The two middle legs of a six-legged robot must stand 14 mm further out from the frame than their mounts would put them, and a spacer fills that gap. On one side is a flat side plate with a 30 mm hole and M4 threads on a 54 mm circle; on the other is the leg mount, a round flange 62 mm across with four M4 clearance holes on the same circle. A 2 mm sensor lead passes through the middle. The foot pushes up with 145 N, 410 mm outward of the spacer, and two spacers are needed a year.

The leg bends this joint by 145 N × 0.41 m = 59 Nm. The spacer's job is to keep two faces flat, parallel and 14 mm apart, so a turned ring does it.

It is 62 mm outside, flush with the flange, and 46 mm inside. The 8 mm wide ring is then centred on the 54 mm screw circle, with 1.75 mm of metal on each side of the four 4.5 mm holes. The open middle saves weight and leaves ample room for the sensor lead.

As a ring in bending it would see about 4 MPa, so 6061-T6 is plenty. The long screws run through flange and spacer into the side plate, and the spacer needs no threads of its own.

The part in FreeCAD (millimetres):

```python
"""Hip spacer."""

import math

import FreeCAD as App
import Part
from FreeCAD import Vector

CLEAR = {2.5: 2.9, 3: 3.4, 4: 4.5, 5: 5.5, 6: 6.6, 8: 9}
BREAK = 0.4  # lead-in chamfer


def polar(radius, count, start=0):
    return [(radius * math.cos(a), radius * math.sin(a)) for a in (math.radians(start + 360 * k / count) for k in range(count))]


ADAPTER_D = 62
ADAPTER_SCREWS = polar(27, 4, 22.5)
HIP_SPACER_T = 14

piece = Part.makeCylinder(ADAPTER_D / 2, HIP_SPACER_T)
rims = [e for e in piece.Edges if isinstance(e.Curve, Part.Circle)]
piece = piece.makeChamfer(BREAK, rims)

bore = Part.makeCylinder(46 / 2, HIP_SPACER_T + 2, Vector(0, 0, -1))
holes = [Part.makeCylinder(CLEAR[4] / 2, HIP_SPACER_T + 2, Vector(x, y, -1)) for x, y in ADAPTER_SCREWS]

result = piece.cut([bore] + holes)
Part.show(result)
```
